A curtain robot's drive wheel turns round its own gearmotor. This part holds the motor still and carries the wheel's rear end. Distances are in mm along the axis from the wheel's middle, front positive.

- Motor can: 12 round with flats 10 apart, top and bottom, from −2.5 to −17.5. Wires leave at the back.
- Gearbox: 15 across, its rear face at −2.5. Stall torque 0.45 N m.
- Bronze bush in the wheel: bore 14, from −10.9 to −6.9, 70 rpm, 65 N radial. It is slid on from the front, and this part must push it home through the wheel's 16.3 mouth.
- Housing pocket: 15.86 wide, from 6.88 below the axis to 5.12 above, from −11.9 to −16.65.
- No glue; 100,000 a year, indoors.

One piece has to be bearing journal, motor clamp and torque key. Acetal slides well on oiled bronze and moulds to the needed fit.

The journal is 13.8 mm across at the bush's rear end and, with its draft, 13.7 mm at the front end, which leaves 0.2 to 0.3 mm in the bush. Behind it a 15.4 mm shoulder pushes the bush home and still passes the wheel's mouth.

The tail is a key 15.6 mm wide and 11.8 mm high. Stall torque loads it with roughly 450 / 15.6 = 29 N at its sides. The pocket's roof is less than 0.2 mm above the can's flat, so the tail is left open there.

The bore needs draft to leave its core, and a drafted bore would let the can rock. Four straight ribs, 9.92 mm apart across the flats, grip it instead. Past the bush only two 6 mm lugs continue, over the flats, and the gearbox stops on their ends. The mould parts at the key's face, so the journal has no parting line.

CAD program (CadQuery, mm):

```python
"""Motor sleeve. Holds the motor's can, is the journal of the rear bush, and is keyed into the rear half; the gearbox stops on its lugs."""

import math
import cadquery as cq

DRAFT = 0.6  # degrees, the least on deep moulded walls
SLOPE = math.tan(math.radians(DRAFT))
PRESS = 0.08  # interference of the press fits
WHEEL_L = 23
WHEEL_END = WHEEL_L / 2
REAR_BUSH = (14, 17)
BUSH_L = 4
REAR_BUSH_Z = 0.6 - WHEEL_END
RUNNING = 0.2
TAIL_X, TAIL_LOW, TAIL_L = 7.8, 6.8, 4.8  # the sleeve's key
MOTOR_W = 12
MOTOR_H = 10
GEARBOX_L = 11
GEARBOX_FACE = 8.5
MOTOR_FACE = GEARBOX_FACE - GEARBOX_L
TAIL_FACE = WHEEL_END + 0.3
TAIL_BACK = -TAIL_FACE - TAIL_L
BOTH = (1, -1)


def turned(*points):
    """A round piece from its half section (r, z)."""
    return cq.Workplane("XZ").polyline(points).close().revolve(360, (0, 0), (0, 1))


def motor_seat():
    """The sleeve's bore: it centres the can at its far end."""
    floor = 0.02
    mouth = floor + (MOTOR_FACE - TAIL_BACK) * SLOPE
    flats = (
        cq.Workplane("XY", origin=(0, 0, TAIL_BACK))
        .rect(2 * MOTOR_W, MOTOR_H + 2 * floor)
        .extrude(MOTOR_FACE - TAIL_BACK, taper=-DRAFT)
    )
    return turned(
        (0, TAIL_BACK), (MOTOR_W / 2 + floor, TAIL_BACK), (MOTOR_W / 2 + mouth, MOTOR_FACE), (0, MOTOR_FACE)
    ).intersect(flats)


r, lean = (REAR_BUSH[0] - RUNNING) / 2, (TAIL_FACE + MOTOR_FACE) * SLOPE
thrust = REAR_BUSH_Z - 0.25  # this shoulder also pushes the bush home in the drum
part = turned(
    (0, -TAIL_FACE),
    (r + 0.8, -TAIL_FACE),
    (r + 0.8, thrust),
    (r, thrust),
    (r - lean, MOTOR_FACE - 0.3),
    (r - lean - 0.25, MOTOR_FACE),
    (0, MOTOR_FACE),
)
key = cq.Sketch().rect(2 * TAIL_X, TAIL_LOW + MOTOR_H / 2).vertices().fillet(0.5)
tail = (
    cq.Workplane("XY", origin=(0, (MOTOR_H / 2 - TAIL_LOW) / 2, -TAIL_FACE))
    .placeSketch(key)
    .extrude(-TAIL_L, taper=DRAFT)
)
part = part.union(tail).cut(motor_seat())

# straight crush ribs grip the can's flats, so that it can't rock in the drafted bore
grip = (MOTOR_H - PRESS) / 2
for side in BOTH:
    for way in BOTH:
        rib = (
            cq.Workplane("YZ", origin=(side * 2, 0, 0))
            .polyline([
                (way * grip, -TAIL_FACE),
                (way * (grip + 0.5), -TAIL_FACE),
                (way * (grip + 0.5), MOTOR_FACE),
                (way * grip, MOTOR_FACE - 1),
            ])
            .close()
            .extrude(0.4, both=True)
        )
        part = part.union(rib)

# open over the can's flat, which lies close under the housing
opening = cq.Workplane("XY", origin=(0, MOTOR_H / 2, -TAIL_FACE)).rect(2 * 4.6, MOTOR_H).extrude(-TAIL_L)
part = part.cut(opening)

# past the bush only two lugs go on, over the can's flats
beside_lugs = (
    cq.Workplane("XY", origin=(0, 0, MOTOR_FACE))
    .pushPoints([(side * MOTOR_W * 5 / 8, 0) for side in BOTH])
    .rect(MOTOR_W * 3 / 4, 2 * MOTOR_W)
    .extrude(REAR_BUSH_Z + BUSH_L + 0.9 - MOTOR_FACE, taper=DRAFT)
)
part = part.cut(beside_lugs)

result = part
```
